For a mobile robot's base we need the wall round its front half, 100 a year. Datum: middle of the base on the floor, front at -y.

Above lies a shelf, 400 mm wide, with its front at y = -306 and corners R50; its underside is at z = 190. M4 screws come down through it at (±186, -120), (±186, -215) and (±100, -292). The rear wall begins at y = -19.7. Ground clearance is 32 mm.

In the front face:
- a docking funnel with a 132 × 62 mm mouth at z = 82, and its two 2.9 mm screws at x = ±73
- a depth camera, 90 × 25 mm with round ends, at z = 135
- a safety edge, 16 mm high, bonded along the bottom and on round both corners to y = -245, its lead in a 4.5 mm sleeve at x = 60, z = 40.

Light guides, 7 mm high, fill both upper corners. The drive wheels' outer faces are at x = ±192. Each side has a wheel opening, shared with the rear wall: 148 mm wide about y = 0, with a round top at z = 169. Arches on the rear wall cover it from outside and reach forward to y = -95. In a collision the wheels push with up to about 590 N.

The wall backs the safety edge, so it must not give way before the edge switches. I use 2 mm DC01 steel, laser-cut and bent to a U with R50 corners, then powder-coated. It runs from z = 32 to 190 and leaves 6 mm beside the wheels.

Six tabs, 40 mm wide, are bent inward at the top edge and lie under the shelf. Each has a 5.4 mm hole for an M4 clinch nut, so the screws go in from above. Relief cuts beside the tabs keep the bends clean.

The dock's mouth is cut to its full 132 × 62 mm. The camera's window is 91 × 26 mm, half a millimetre larger all round. A 9 mm bridge remains between the two. The mouth's lower edge is at z = 51, so the safety edge has metal behind it up to z = 48, broken only by the hole for its lead.

The upper corners are cut down by 7 mm for the light guides. At the sides, the rear ends have the front part of a wheel opening.

The model, in build123d:

```python
"""Front skirt."""

import math
from build123d import *

CLEAR = {2: 2.4, 2.5: 2.9, 3: 3.4, 4: 4.5, 5: 5.5, 6: 6.6, 8: 9}  # ISO 273
CLINCH = {3: (4.2, 6.3, 1.5), 4: (5.4, 7.9, 2)}  # self-clinching nuts: hole, diameter, height
LEAD_HOLE = 4.5
HEAD_CAMERA = (90, 25, 25)
BASE_W, BASE_L, BASE_R, BASE_FLOOR = 400, 612, 50, 32
SKIRT_T, SKIRT_SPLIT, SHELF_Z = 2, -20, 192
ARCH_R = 95
ARCH_Z = 95
EYE_Z = 135
DOCK, DOCK_Z = (132, 62), 82
EDGE_H = 16
UP = (0, 0, 1)
FRONT = (0, -1, 0)
CUT = Mode.SUBTRACT


def at(x, y, z, out=UP):
    """A place on a face, with z pointing out of it."""
    return Location(Plane((x, y, z), z_dir=out))


def on_face(points, z, out=UP):
    return [at(x, y, z, out) for x, y in points]


def both_sides(points):
    return [(s * x, *rest) for x, *rest in points for s in (1, -1)]


def within(frame, places):
    return [frame * place for place in places]


def sunk(places, depth):
    return [place * Pos(0, 0, -depth) for place in places]


def outline(points, plane=Plane.XY, cut=fillet):
    """A sketch through corners (u, v) or (u, v, radius)."""
    with BuildSketch(plane) as sketch:
        with BuildLine():
            Polyline(*[p[:2] for p in points], close=True)
        make_face()
        for u, v, size in (p for p in points if len(p) == 3):
            cut(sketch.vertices().sort_by_distance((u, v, 0))[0], size)
    return sketch.sketch


def half_section(profile):
    """The sketch of a turned piece, from corners (diameter, z) or (diameter, z, chamfer)."""
    return outline([(d / 2, *rest) for d, *rest in profile], Plane.XZ, chamfer)


def rounded(width, height, radius=0, plane=Plane.XY, centre=(0, 0)):
    """The sketch of a rectangle; with the full radius, of a slot."""
    with BuildSketch(plane) as sketch, Locations(centre):
        if 2 * radius == min(width, height):
            SlotOverall(max(width, height), 2 * radius, rotation=90 * (height > width))
        elif radius:
            RectangleRounded(width, height, radius)
        else:
            Rectangle(width, height)
    return sketch.sketch


def level(z):
    return Plane.XY.offset(z)


def beside(x):
    """The plane at x with axes y and z."""
    return Plane.YZ.offset(x)


def bore(places, profile):
    """Cuts a round hole of steps (diameter, depth) at each place."""
    with BuildPart(mode=Mode.PRIVATE) as tool:
        revolve(half_section(list(dict.fromkeys([(0, -profile[0][1]), *[(d, -z) for d, z in profile], (0, -profile[-1][1])]))), Axis.Z)
    add([place * tool.part.solid() for place in places], mode=CUT)


def drilled(places, d, depth):
    bore(places, [(d, 0), (d, depth)])


def strip(path, thickness, radius, plane=Plane.XY):
    """The sketch of a bent strip that lies left of a path with square corners; radius is the inside one."""
    points = [Vector(p) for p in path]
    ways = [(b - a).normalized() for a, b in zip(points, points[1:])]
    left = [Vector(-w.Y, w.X) * thickness for w in ways]
    near, far = [path[0]], [tuple(points[0] + left[0])[:2]]
    for k in range(1, len(ways)):
        turns_left = ways[k - 1].cross(ways[k]).Z > 0
        near.append((*path[k], radius + thickness * turns_left))
        far.append((*tuple(points[k] + left[k - 1] + left[k])[:2], radius + thickness * (not turns_left)))
    return outline([*near, path[-1], tuple(points[-1] + left[-1])[:2], *reversed(far)], plane)


def upright(x, y, z, out):
    """A place on a wall, with its own y upward."""
    return Location(Plane((x, y, z), x_dir=Vector(UP).cross(Vector(out)), z_dir=out))


TAB, TAB_REACH = 40, 22
FRONT_TABS = [*[(s * BASE_W / 2, y, (s, 0, 0)) for s in (1, -1) for y in (-120, -215)], *[(x, -BASE_L / 2, FRONT) for x in (-100, 100)]]
DOCK_AT, EYE_AT = upright(0, -BASE_L / 2 + SKIRT_T, DOCK_Z, FRONT), upright(0, -BASE_L / 2, EYE_Z, FRONT)
EDGE_LEAD = at(60, -BASE_L / 2, BASE_FLOOR + EDGE_H / 2, FRONT)
LIGHT_H = 7


def tab_screws(tabs):
    return [(x - out[0] * (TAB_REACH - 8), y - out[1] * (TAB_REACH - 8)) for x, y, out in tabs]


def arch_section(radius, x, floor=BASE_FLOOR):
    with BuildSketch(beside(x)) as sketch:
        with BuildLine():
            Polyline((-radius, ARCH_Z), (-radius, floor), (radius, floor), (radius, ARCH_Z))
            ThreePointArc((radius, ARCH_Z), (0, ARCH_Z + radius), (-radius, ARCH_Z))
        make_face()
    return sketch.sketch


def skirt(edge, end, top, tabs):
    half = math.copysign(BASE_W / 2, end)
    with BuildPart() as wall:
        extrude(strip([(half, edge), (half, end), (-half, end), (-half, edge)], SKIRT_T, BASE_R - SKIRT_T, level(BASE_FLOOR)), top - BASE_FLOOR, UP)
        for x, y, out in tabs:
            place = upright(x, y, top, out)
            extrude(place * rounded(TAB + 5, 12), -SKIRT_T, mode=CUT)
            extrude(place * strip([(0, -TAB_REACH), (0, 0), (-6, 0)], SKIRT_T, SKIRT_T, Plane.YZ), TAB / 2, both=True)
        extrude(arch_section(ARCH_R - 21, 0), BASE_W, both=True, mode=CUT)
        drilled(on_face(tab_screws(tabs), top), CLINCH[4][0], SKIRT_T)
    return wall.part


def bezel_holes(size):
    return on_face(both_sides([(size[0] / 2 + 7, 0)]), 0)


def light_zone(side, end, top):
    """The corner of a skirt that a light guide fills; end is -1 in front and 1 behind."""
    return rounded(BASE_R + 20, BASE_R + 20, plane=level(top), centre=(side * (BASE_W - BASE_R) / 2, end * (BASE_L - BASE_R) / 2))


with BuildPart() as wall:
    add(skirt(SKIRT_SPLIT - 0.3, -BASE_L / 2, SHELF_Z - SKIRT_T, FRONT_TABS))
    extrude(DOCK_AT * rounded(*DOCK, 2), SKIRT_T, mode=CUT)
    extrude(EYE_AT * rounded(HEAD_CAMERA[0] + 1, HEAD_CAMERA[1] + 1, (HEAD_CAMERA[1] + 1) / 2), -SKIRT_T, mode=CUT)
    drilled(sunk(within(DOCK_AT, bezel_holes(DOCK)), -SKIRT_T), CLEAR[3], SKIRT_T)
    drilled([EDGE_LEAD], LEAD_HOLE, SKIRT_T)
    for side in (1, -1):
        extrude(light_zone(side, -1, SHELF_Z - SKIRT_T), -LIGHT_H, mode=CUT)

result = wall.part
```
